- One of two level tracks on which a hand-pushed overhead beam rolls. 400 a year.
- Datum: the rail's flat back face and its centre line.
- Holds two hardened 6 mm h6 shafts along its whole length, centres 9.5 mm either side of the centre line and 10.5 mm from the back.
- Track rollers run on the shafts. They reach in to 11.5 mm from the centre line, between 5 and 16 mm from the back.
- The carriage's lips pass 13.3 mm from the centre line, from 2 to 4.2 mm above the back.
- A 10 x 1.4 mm scale tape on the far face must have its surface 16.4 mm from the back.
- M5 slot nuts (slot 6) anywhere along the back hold hangers at ±216.5 mm from mid-length.
- End stops at ±241.5 mm must not slide when struck.
- Load: 70 N of weight across the rail, and 150 N a roller square to the back.
- Indoor, dusty.

A constant section with a slot and two shaft seats is an extrusion: 6063-T6, sawn to 500 mm, which leaves 8.5 mm beyond each stop's screw.

The shafts are laid into open seats and the lips rolled down on them, closing to 5.94 mm on a 6 mm shaft. This avoids boring half a metre. The neck is 22 mm wide, 0.5 mm clear of the rollers. The flange at the back is 25 mm, 0.8 mm clear of the carriage's lips. The height of 15 mm puts the tape's surface at 16.4 mm.

The back has a T-slot with a 6.2 mm opening, 10 mm wide inside and 6.8 mm deep. At each stop a 5.3 mm hole goes 11 mm deep, 4.2 mm past the slot's floor. The stop's screw enters it, so the stop is locked by shape and not by friction.

The 25 mm stands upright. At mid-span 70 N x 433 mm / 4 = 7.6 N m gives about 9 MPa, even without the shafts' help.

CAD program (build123d, mm):

```python
"""Side rail."""

from functools import cache
from build123d import *

Y_STROKE = 376
SIDE_L = 500
RAIL_W, RAIL_H, RAIL_FLANGE, RAIL_NECK = 25, 15, 3, 22
SHAFT_D, SHAFT_X, SHAFT_Z, SHAFT_GRIP = 6, 9.5, 10.5, 0.06  # h6, 60 HRC; the rail's lips are rolled down on them
SEAT_W, BEAD_W, BEAD_H = 6.1, 1, 0.7  # the open seats and their lips' beads, as extruded
SLOT_W, SLOT_LIP, SLOT_ROOM, SLOT_DEPTH = 6.2, 2, 10, 6.8  # slot 6, for M5 slot nuts
CHANNEL_DEPTH, CHANNEL_R = 4, 2  # a plain channel in place of the T-slot; not used on this rail
DIE_R = 0.4
CAR_L = 95
BUSH_D = 12
LOCK_D, LOCK_DEPTH = 5.3, 11  # the stops' screws enter the rail, so that these can't slide off
STOP_Y = (Y_STROKE + CAR_L + BUSH_D) / 2


def both_sides(half):
    """A half outline and its mirror image across x = 0."""
    return [*half, *[(-x, y) for x, y in reversed(half) if x]]


def outline(points, radius=0):
    with BuildSketch(mode=Mode.PRIVATE) as sketch:
        with BuildLine():
            Polyline(*points, close=True)
        make_face()
        if radius:
            fillet(sketch.vertices(), radius)
    return sketch.sketch


def blended(points):
    """An outline from (x, y, corner radius) rows."""
    edge = outline([p[:2] for p in points])
    with BuildSketch(mode=Mode.PRIVATE) as sketch:
        add(edge)
        for x, y, corner in points:
            if corner:
                fillet(sketch.vertices().sort_by_distance((x, y, 0))[0], corner)
    return sketch.sketch


def t_slot(x, face, way):
    """The corners of a T-slot that opens in a face, from left to right."""
    half = [(SLOT_ROOM / 2, SLOT_DEPTH), (SLOT_ROOM / 2, SLOT_LIP), (SLOT_W / 2, SLOT_LIP), (SLOT_W / 2, 0)]
    return [(x + u, face + way * v) for u, v in [*[(-u, v) for u, v in reversed(half)], *half]]


@cache
def rail_section(rolled=True, channel=False):
    """It is extruded with open seats. The shafts are laid in, and the beads are rolled down to close the lips on them."""
    neck, step = RAIL_NECK / 2, (RAIL_W - RAIL_NECK) / 2
    outside = both_sides([(RAIL_W / 2, 0), (RAIL_W / 2, RAIL_FLANGE), (neck, RAIL_FLANGE + step), (neck, RAIL_H)])
    if channel:
        edge = blended([(x, z, CHANNEL_R if z else DIE_R) for x, z in both_sides([(-SLOT_W / 2, 0), (-SLOT_W / 2, CHANNEL_DEPTH)])] + [(x, z, DIE_R) for x, z in outside])
    else:
        edge = outline([*t_slot(0, 0, 1), *outside], DIE_R)
    with BuildSketch(mode=Mode.PRIVATE) as section:
        add(edge)
        for side in (1, -1):
            with Locations(Pos(side * SHAFT_X, SHAFT_Z) * Rot(0, 0, 90 - 90 * side)):
                if rolled:
                    Circle((SHAFT_D - SHAFT_GRIP) / 2, mode=Mode.SUBTRACT)
                else:
                    Rectangle(neck + BEAD_H - SHAFT_X, SEAT_W + 2 * BEAD_W, align=(Align.MIN, Align.CENTER))
                    Rectangle(SEAT_W, SEAT_W, align=(Align.MIN, Align.CENTER), mode=Mode.SUBTRACT)
                    Circle(SEAT_W / 2, mode=Mode.SUBTRACT)
    return section.sketch


SIDE_HOLES = [(s * STOP_Y, LOCK_D, LOCK_DEPTH) for s in (-1, 1)]
length = SIDE_L
holes = SIDE_HOLES
rolled = True
channel = False

with BuildPart() as part:
    extrude(Plane.XZ * rail_section(rolled, channel), length / 2, both=True)
    for y, d, depth in holes:
        with Locations(Plane((0, y, 0), z_dir=(0, 0, -1))):
            Hole(d / 2, depth)

result = part.part
```
